Three controls on a wooden panel each get one of these plates, which covers the rough hole and dresses the front. Two controls are toggle switches with 11.9 mm bushes, clamped by ring nuts 15.5 mm across; below each bush the panel has a notch reaching 9 mm from its centre. The third is a 6.35 mm shaft with a 32 mm knob, whose back turns 2.5 mm in front of the panel. The switches sit 59 mm to either side of the shaft and 39 mm lower, and a moulding runs past each at 45 degrees, 33.5 mm from its centre. Fingers touch the plates daily, and 900 are needed a year.

One pattern serves all three places, which makes a punch and die worthwhile at 900 a year. The plate is 0.5 mm brass, embossed, then trimmed and pierced, so that forming cannot pull the holes out of shape. It is darkened afterwards.

The outline is a shield 48 mm wide and 52 mm high. It leaves 11 mm sideways between neighbours and clears the slanting moulding. A 12.2 mm hole in the middle passes the switch bush, and the plate covers the notch below it.

The field round the hole is flat, so a ring nut bears evenly and the knob turns 2 mm clear of it. The reeded border rises at most 1.3 mm and stiffens the thin sheet. Two bosses, 22.5 mm above and below the centre, carry 1.4 mm holes for pins. They lie outside the knob, where a hammer can reach them.

CAD program (CadQuery, mm):

```python
"""Escutcheon."""

import cadquery as cq

TOGGLE_HOLE = 12.2
ESCUTCHEON_T, ESCUTCHEON_W, ESCUTCHEON_H, ESCUTCHEON_TIP = 0.5, 48, 52, (23, 14.5)
ESCUTCHEON_PIN, ESCUTCHEON_PIN_HOLE, ESCUTCHEON_BOSS = 22.5, 1.4, 1.4
REEDS = [(1.02, -0.3), (0.97, 0.9), (0.955, 0.9), (0.925, 0.7), (0.895, 1.3), (0.875, 1.3), (0.845, 0.8), (0.815, 0.95), (0.8, 0.9), (0.74, -0.1)]  # share of the outline, height


def shield():
    x, y = ESCUTCHEON_TIP
    tip = cq.Vector(x, y, 0)
    flank = cq.Edge.makeThreePointArc(cq.Vector(x, -9, 0), cq.Vector(ESCUTCHEON_W / 2, 0, 0), cq.Vector(x, 9, 0))
    flank_tip = cq.Edge.makeTangentArc(flank.endPoint(), flank.tangentAt(1), tip)
    crown = cq.Edge.makeThreePointArc(cq.Vector(-15, 19.5, 0), cq.Vector(0, ESCUTCHEON_H / 2, 0), cq.Vector(15, 19.5, 0))
    crown_tip = cq.Edge.makeTangentArc(crown.endPoint(), crown.tangentAt(1), tip)
    half = [flank_tip.mirror("XZ"), flank, flank_tip, crown_tip, crown, crown_tip.mirror("YZ")]
    other_half = [edge.rotate(cq.Vector(0, 0, 0), cq.Vector(0, 0, 1), 180) for edge in half]
    return cq.Wire.assembleEdges(half + other_half)


def escutcheon_relief():
    """The face of the embossing punch: a flat field, a reeded border, and a boss between two leaves for each pin."""
    leaf = (
        cq.Workplane()
        .ellipseArc(4.2, 2.6, 0, 180, startAtCurrent=False)
        .close()
        .revolve(360, (0, 0, 0), (1, 0, 0))
    )
    boss = (
        cq.Workplane(obj=cq.Solid.makeCone(3.4, 1.8, ESCUTCHEON_BOSS))
        .union(leaf.rotate((0, 0, 0), (0, 0, 1), 105).translate((-0.6, 5, -0.9)))
        .union(leaf.rotate((0, 0, 0), (0, 0, 1), 75).translate((-0.6, -5, -0.9)))
    )
    bosses = cq.Workplane().polarArray(ESCUTCHEON_PIN, 90, 360, 2).eachpoint(boss.val())

    outline = shield()
    border = cq.Solid.makeLoft([outline.scale(share).moved(cq.Location((0, 0, z))) for share, z in REEDS], True)
    return (
        cq.Workplane(obj=border)
        .union(cq.Workplane().box(1.5 * ESCUTCHEON_H, 1.5 * ESCUTCHEON_H, 10).translate((0, 0, -5)))
        .union(bosses)
    )


relief = escutcheon_relief()
blank = (
    cq.Workplane()
    .add(shield())
    .toPending()
    .pushPoints([(0, 0)])
    .circle(TOGGLE_HOLE / 2)
    .polarArray(ESCUTCHEON_PIN, 90, 360, 2)
    .circle(ESCUTCHEON_PIN_HOLE / 2)
    .extrude(5, both=True)
)
plate = relief.translate((0, 0, ESCUTCHEON_T)).cut(relief).intersect(blank)

result = plate
```
